A 55 kg tracked robot needs the underside of its hull closed, from the front face round to the rear. Sizes in mm: y runs back from the front axle, z up from the ground, x from the centre line.

- It lies on the edges of two side plates, 226 wide over their outer faces. Their edge line (y,z) is (-60,228) (-60,71) (-11.4,36) (524.3,36) (553,57) (553,228), with corners of radius 6.
- The plates have M4 threads at x ±109: front and rear at z 100 and 205; underneath at y 10, 105, 220, 340 and 455.
- A cross member behind the front face has M4 threads at (x,z) (±56,120) and (±28,86).
- The robot may ground on a kerb that spans its full width, and slide off it.
- Splash and dust stay out. People handle its edges.
- Ten a year.

One sheet can follow the whole line, which leaves no cross seam under the robot to leak or catch. I use 2 mm 5052-H32, laser-cut and bent four times to an inside radius of 3. The two end bends are made first.

The sloping front and rear let the hull ride up on an edge and slide off it. A kerb across the full width presses the sheet straight onto the side plates' edges, so the sheet itself hardly bends. A single stone in mid-span is another matter and may dent it.

Eighteen 4.5 mm holes meet the side plates and four more the front member, which backs the front face. Bare metal would not keep splash and dust out: at the bends the plates' corners, of radius 6, stand up to 0.4 clear of the sheet's inside radius of 3. Liquid gasket therefore closes the seams along the plates and at the sheet's upper ends, and seals the screws. The long side edges are broken by 0.3 for the hands that lift it. The two upper end edges are broken by 0.3 as well: hands meet them too, and with only the sides broken each would stay sharp over its 226 length.

The part in build123d (millimetres):

```python
"""Belly."""

from build123d import *

CLEAR = {3: 3.4, 4: 4.5, 5: 5.5, 6: 6.6, 10: 10.2}
EDGE_BREAK = 0.3  # of cut edges that a hand meets
SHEET, BEND_R = 2, 3
HULL_HALF, PLATE = 113, 8
HULL_FRONT, HULL_REAR, HULL_FLOOR, HULL_TOP = -62, 555, 34, 228
GLACIS, TAIL = (50, 36), (30, 22)  # run and rise of the belly's two slopes
BELLY_LINE = [(HULL_FRONT, HULL_TOP), (HULL_FRONT, HULL_FLOOR + GLACIS[1]), (HULL_FRONT + GLACIS[0], HULL_FLOOR),
              (HULL_REAR - TAIL[0], HULL_FLOOR), (HULL_REAR, HULL_FLOOR + TAIL[1]), (HULL_REAR, HULL_TOP)]
EDGE_X = HULL_HALF - PLATE / 2
BELLY_SCREWS_Y, BELLY_SCREWS_Z = (10, 105, 220, 340, 455), (100, 205)
FRONT_SCREWS = [(-56, 120), (56, 120), (-28, 86), (28, 86)]
DOWN = (Align.CENTER, Align.CENTER, Align.MAX)
SIDES = (1, -1)


def facing(at, way):
    """A place on a face whose normal is way."""
    return Location(Plane(at, z_dir=way))


def drill(places, d, depth, mode=Mode.SUBTRACT):
    with Locations(*places):
        Cylinder(d / 2, depth, align=DOWN, mode=mode)


def inset(line, t):
    """A line of points moved t to its left."""
    ways = [(Vector(b) - Vector(a)).normalized() for a, b in zip(line, line[1:])]
    left = [Vector(-w.Y, w.X) for w in ways]
    return [tuple(Vector(p) + (m + n) * (t / (1 + m.dot(n))))[:2] for p, m, n in zip(line, left[:1] + left, left + left[-1:])]


def bent_section(line, t, r):
    """The section of a bent sheet whose outside follows line, turning left at each bend."""
    inner = inset(line, t)
    with BuildSketch() as section:
        with BuildLine():
            FilletPolyline(line, radius=r + t)
            FilletPolyline(inner, radius=r)
            Line(line[0], inner[0])
            Line(line[-1], inner[-1])
        make_face()
    return section.sketch


BELLY_SCREWS = ([((HULL_FRONT, z), (-1, 0)) for z in BELLY_SCREWS_Z] + [((y, HULL_FLOOR), (0, -1)) for y in BELLY_SCREWS_Y]
                + [((HULL_REAR, z), (1, 0)) for z in BELLY_SCREWS_Z])  # y, z on the belly's outside, and the way out

with BuildPart() as belly:
    with BuildSketch(Plane.YZ):
        add(bent_section(BELLY_LINE, SHEET, BEND_R))
    extrude(amount=HULL_HALF, both=True)
    upper_ends = belly.edges().filter_by(Axis.X).group_by(Axis.Z)[-1]  # both long edges of each end
    chamfer(belly.faces().filter_by(Plane.YZ).edges() + upper_ends, EDGE_BREAK)
    drill([facing((s * EDGE_X, *p), (0, *way)) for s in SIDES for p, way in BELLY_SCREWS], CLEAR[4], SHEET)
    drill([facing((x, HULL_FRONT, z), (0, -1, 0)) for x, z in FRONT_SCREWS], CLEAR[4], SHEET)

result = belly.part
```
